A transfer switch of 5.5 kg, 117 mm deep, hangs on a cabinet's panel. Its frame takes one screw on the left; this part makes the fixing on the right.
- Two M6 panel holes, one 152 mm below the other, lie 18.7 mm to the right of this part's seat on the switch's moulded side face.
- Two M6 bolts go into that face, 41.5 mm in front of the panel, 36.5 and 106.5 mm below the upper hole. They clamp the housings together through this part.
- The seat on the face is a recess 1 mm deep. It reaches 38.4 mm from the panel, and 48.9 mm around the bolts; it runs from 4.4 mm above the upper hole to 2.4 mm below the lower.
- One person fixes the switch while holding it, so the upper screw should be able to stand in the panel beforehand.
- The weight pulls at the upper screw with up to 54 x 60 / 152 = 21 N.
- Exposed metal must be earthed through the bolts.
- Yearly need: 10,000.

Two flat faces at right angles, one on the panel and one on the housings, make this an angle of sheet steel. It is pierced, trimmed and bent in a progressive die, then zinc plated. Steel also spreads the bolts' clamping force over the moulding and conducts to earth.

The sheet is 2.5 mm thick. The upper screw's 21 N acts 16.2 mm from the upright flange. If only a 20 mm strip resists, that is 21 x 16.2 / (20 x 2.5² / 6) = 16 N/mm².

The upright flange widens into two rounded lugs at the bolts and is lower elsewhere, to fit its recess. The panel flange is 169.4 mm high, longer than the upright one, so that 5.3 mm of metal remains beyond each fixing hole.

The upper hole is a 6.8 mm slot that ends in a 10.4 mm opening 11 mm lower. A screw head of up to 10 mm passes through it, and the switch then drops onto the shank.

The model, in build123d:

```python
"""Foot. x runs to the right, with the seat on the switch's side face at 205.5; y = 0 is the panel, and the front lies toward -y.
Height is z, called w in the sketches, with the upper panel hole at 76."""

from math import atan2, cos, degrees, dist, radians, sin
from build123d import *

TIE_BOLTS = [(-41.5, 39.5), (-41.5, -30.5)]
FOOT_SEAT = 205.5
FOOT_TOP = 80
FOOT_BOTTOM = -78
SHEET, BEND = 2.5, 2
FIX_X = 224.2
FIX_W = 76
FIX_RISE = 152
FIX_HOLE = 6.8
FOOT_X, FOOT_W, FOOT_CHAMFER = 232.5, 84.7, 2.5


def polar(centre, radius, angle):
    return centre[0] + radius * cos(radians(angle)), centre[1] + radius * sin(radians(angle))


def heading(a, b):
    return degrees(atan2(b[1] - a[1], b[0] - a[0]))


ORIGIN = (0, 0)


def outline(*corners):
    """A polygon; a third number rounds that corner."""
    points = [c[:2] for c in corners]
    if sum(a[0] * b[1] - a[1] * b[0] for a, b in zip(points, points[1:] + points[:1])) < 0:
        points.reverse()
    with BuildSketch() as s:
        Polygon(*points, align=None)
        for a, b, radius in (c for c in corners if len(c) == 3):
            fillet(s.vertices().sort_by_distance((a, b, 0))[0], radius)
    return s.sketch


def discs(diameter, *centres):
    with BuildSketch() as s, Locations(*(centres or [ORIGIN])):
        Circle(diameter / 2)
    return s.sketch


def slots(width, *ends):
    with BuildSketch() as s:
        for a, b in ends:
            with Locations(((a[0] + b[0]) / 2, (a[1] + b[1]) / 2)):
                SlotCenterToCenter(dist(a, b), width, rotation=heading(a, b))
    return s.sketch


def bent(path, thick, radius):
    """The section of a strip that is bent along a centre line, with this inner radius."""
    ways = [heading(a, b) for a, b in zip(path, path[1:])]
    edges = {1: [], -1: []}
    for point, before, after in zip(path, ways[:1] + ways, ways + ways[-1:]):
        turn = (after - before + 180) % 360 - 180
        for side, edge in edges.items():
            corner = polar(point, thick / 2 / cos(radians(turn / 2)), before + turn / 2 + side * 90)
            edge.append((*corner, radius + thick * (side * turn < 0)) if turn else corner)
    return outline(*edges[1], *reversed(edges[-1]))


def prism(plane, sketch, start, end, taper, mode, blend=0):
    """Extrudes a sketch between two levels; with a taper it narrows from the start, and a blend rounds the edges of its end."""
    base, way = plane.offset(start), plane.z_dir * (1 if end > start else -1)
    solids = []
    for face in sketch.faces():
        solid = extrude(face.moved(base.location), abs(end - start), dir=way, mode=Mode.PRIVATE).solid()
        if taper:
            walls = [f for f in solid.faces() if abs(f.normal_at().dot(way)) < 0.5]
            solid = solid.draft(walls, Plane(base.origin, z_dir=way), taper)
        if blend:
            solid = solid.fillet(blend, solid.faces().sort_by(Axis(base.origin, way))[-1].edges())
        solids.append(solid)
    add(solids, mode=mode)


ADD = Mode.ADD
CUT = Mode.SUBTRACT


def extrude_x(sketch, x0, x1, mode=ADD, taper=0, blend=0):
    """The sketch is in (y, w)."""
    prism(Plane.YZ, sketch, x0, x1, taper, mode, blend)


def extrude_y(sketch, y0, y1, mode=ADD, taper=0, blend=0):
    """The sketch is in (x, w)."""
    prism(Plane.XZ, sketch, -y0, -y1, taper, mode, blend)


def extrude_z(sketch, w0, w1, mode=ADD, taper=0, blend=0):
    """The sketch is in (x, y)."""
    prism(Plane.XY, sketch, w0, w1, taper, mode, blend)


FOOT_EDGE = [(-38, FOOT_TOP, 5), (-41, TIE_BOLTS[0][1] + 12, 6), (-48.5, TIE_BOLTS[0][1] + 5, 7), (-48.5, TIE_BOLTS[0][1] - 5, 7), (-41, TIE_BOLTS[0][1] - 12, 6),
             (-41, TIE_BOLTS[1][1] + 12, 6), (-48.5, TIE_BOLTS[1][1] + 5, 7), (-48.5, TIE_BOLTS[1][1] - 5, 7), (-41, TIE_BOLTS[1][1] - 12, 6), (-38, FOOT_BOTTOM, 5)]


def round_foot(margin, rear):
    """The outline of the foot's upright flange, with a margin."""
    (front, top, radius), *lugs, (_, bottom, _) = FOOT_EDGE
    corners = [(front, top + margin, radius + margin), *lugs, (front, bottom - margin, radius + margin)]
    return outline((rear, top + margin), *[(y - margin, *rest) for y, *rest in corners], (rear, bottom - margin))


middle, heel, keyhole = FOOT_SEAT + SHEET / 2, FOOT_SEAT + SHEET + BEND, (FIX_X, FIX_W - 11)
chamfered = [(FOOT_X, FOOT_CHAMFER - FOOT_W, 1), (FOOT_X - FOOT_CHAMFER, -FOOT_W, 1), (heel + FOOT_CHAMFER, -FOOT_W, 1), (heel, FOOT_CHAMFER - FOOT_W, 1)]
with BuildPart() as p:
    extrude_z(bent([(middle, -10), (middle, -SHEET / 2), (FIX_X, -SHEET / 2)], SHEET, BEND), FOOT_BOTTOM, FOOT_TOP)
    extrude_x(round_foot(0, -8), FOOT_SEAT, FOOT_SEAT + SHEET)
    extrude_y(outline((heel, FOOT_W, 3), (FOOT_X, FOOT_W, 4), *chamfered), 0, -SHEET)  # its ears start behind the bend
    extrude_y(slots(FIX_HOLE, ((FIX_X, FIX_W), keyhole)), 0, -SHEET, CUT)
    extrude_y(discs(10.4, keyhole), 0, -SHEET, CUT)
    extrude_y(discs(FIX_HOLE, (FIX_X, FIX_W - FIX_RISE)), 0, -SHEET, CUT)
    extrude_x(discs(6.6, *TIE_BOLTS), FOOT_SEAT, FOOT_SEAT + SHEET, CUT)

result = p.part
```
